On our sheet shear, one piece has to hold two guide strips against the frame and close the top of the slideway against chips. In mm, x runs rearward, y from the centreline, z up from the bench.

The strips' front faces are at x = 3.36. They are 25 wide, centred on y = ±90, from z = 66 to 187. M5 countersunk screws pass through them into the frame at y = ±94, z = 74, 124 and 174. On top, the frame has a seat at z = 190, 207 wide and ending at x = 34, with M5 threads at x = 25.5, y = ±94. The opening to be closed reaches back to x = 33.

The slide pushes the strips forward with about 1 kN, near their lower ends. The frame backs the strips only outside y = ±89; the slide bears on them inside that, on the right only from y = -77.5 to -83. Its top is at z = 188 when the lever is up, and a plate on its front reaches forward to x = 4.88. A 114 wide bracket on the slide's front moves 13 down with it and needs a clear way. Under the bracket hangs a 166 long clamp bar, its top at z = 63 and its back at x = -0.5. 1,000 a year.

One sheet can do both jobs: two legs down the front and a flange over the top. I laser cut it from 3 mm S235 and fold it once, with an inside radius equal to the thickness. The sheet nearly swallows an M5 countersunk head, so nothing stands out in front.

The legs are 206 mm apart over their outer edges and cover the full width of the strips at every screw. Between them I leave 154 mm open, so the bracket passes with 20 mm to spare on each side. The flange runs back to x = 33.5, just past the opening and 0.5 mm short of the end of its seat.

The opening between the legs ends at z = 168. If it ran up through the fold, 15 mm would stand open between the slide's top and the flange with the slide down. Chips would get in there, and a fingertip would be crushed when the lever goes back and the slot closes to 2 mm. So the sheet hangs down in front of the slot, to 7 mm below the slide's top at its lowest; the plate on the slide passes 1.5 mm behind it. I go no lower, as the plate has to come off for greasing: with the slide down, its top is 3 mm under the sheet's edge.

The 1 kN falls mostly at the two lowest screws, about 500 N on each strip. It tips the strip about its outer edge, from which the push is up to 25 mm away and the screw only 8.5 mm. So each of these screws pulls with up to 500 × 25 / 8.5 = 1,470 N, which is still little for M5. The holes are 7 mm, so eight countersunk screws on two faces can all enter their threads. That gives the heads no play, though, as each centres itself in its cone: the holes must lie within 0.2 mm of the threads, on the flange too, after folding. A head that far off bears on one side and sits 0.2 mm higher. The finish is blackening, because paint under the heads would creep and loosen them.

CAD program (build123d, mm):

```python
"""Cover."""

from build123d import *

SUNK_HEAD = 2.24  # ISO 10642 head, in diameters
FRAME_H = 193
BLADE_T = 8
BLADE_GAP = 0.08
PLAY = 0.04
BLADE_LET = 0.2
SLIDE_X = BLADE_T + BLADE_GAP - BLADE_LET
GUIDE_X = SLIDE_X - PLAY / 2
GUIDE_T = 4.5
SCREW_Y, SCREW_Z, TOP_SCREW_X = 94, (74, 124, 174), 25.5
COVER_T = 3
COVER_W = 206
COVER_OPEN = 154
COVER_Z = 59.5
COVER_R = 4
COVER_HOLE = 7
COVER_X = GUIDE_X - GUIDE_T - COVER_T
COVER_OPEN_TOP, FLANGE_BACK, COVER_NOTCH_W, COVER_NOTCH_H = 168, 33.5, 164, 12
LOW = (Align.CENTER, Align.CENTER, Align.MIN)
SIDES = (-1, 1)


def across(x, y=0, z=0):
    """A plane that faces the rear; its x and y are the product's y and z."""
    return Plane((x, y, z), (0, 1, 0), (1, 0, 0))


def facing(point, way):
    return Plane(point, z_dir=way).location


with BuildPart() as cover:
    with BuildSketch(Plane.XZ):
        for inset, mode in ((0, Mode.ADD), (COVER_T, Mode.SUBTRACT)):
            with Locations((COVER_X + inset, FRAME_H - inset)):
                RectangleRounded(FRAME_H, FRAME_H, 2 * COVER_T - inset, align=(Align.MIN, Align.MAX), mode=mode)
    extrude(amount=COVER_W / 2, both=True)
    with BuildSketch(across(0, 0, COVER_Z)):
        RectangleRounded(COVER_W, FRAME_H, COVER_R, align=LOW[1:])
        Rectangle(COVER_NOTCH_W, 2 * COVER_NOTCH_H, mode=Mode.SUBTRACT)  # room behind the clamp bar
    extrude(amount=FLANGE_BACK, mode=Mode.INTERSECT)
    fillet(cover.edges().filter_by(Axis.Z).group_by(Axis.X)[-1], COVER_R)
    with BuildSketch(across(0)):  # ends below the lowered slide's top, so that no slot opens over it
        RectangleRounded(COVER_OPEN, 2 * COVER_OPEN_TOP, COVER_T)
    extrude(amount=FLANGE_BACK, mode=Mode.SUBTRACT)
    with Locations([facing((COVER_X, s * SCREW_Y, z), (-1, 0, 0)) for s in SIDES for z in SCREW_Z] + [Pos(TOP_SCREW_X, s * SCREW_Y, FRAME_H) for s in SIDES]):
        CounterSinkHole(COVER_HOLE / 2, 2.5 * SUNK_HEAD, 2 * COVER_T, 90)

result = cover.part
```
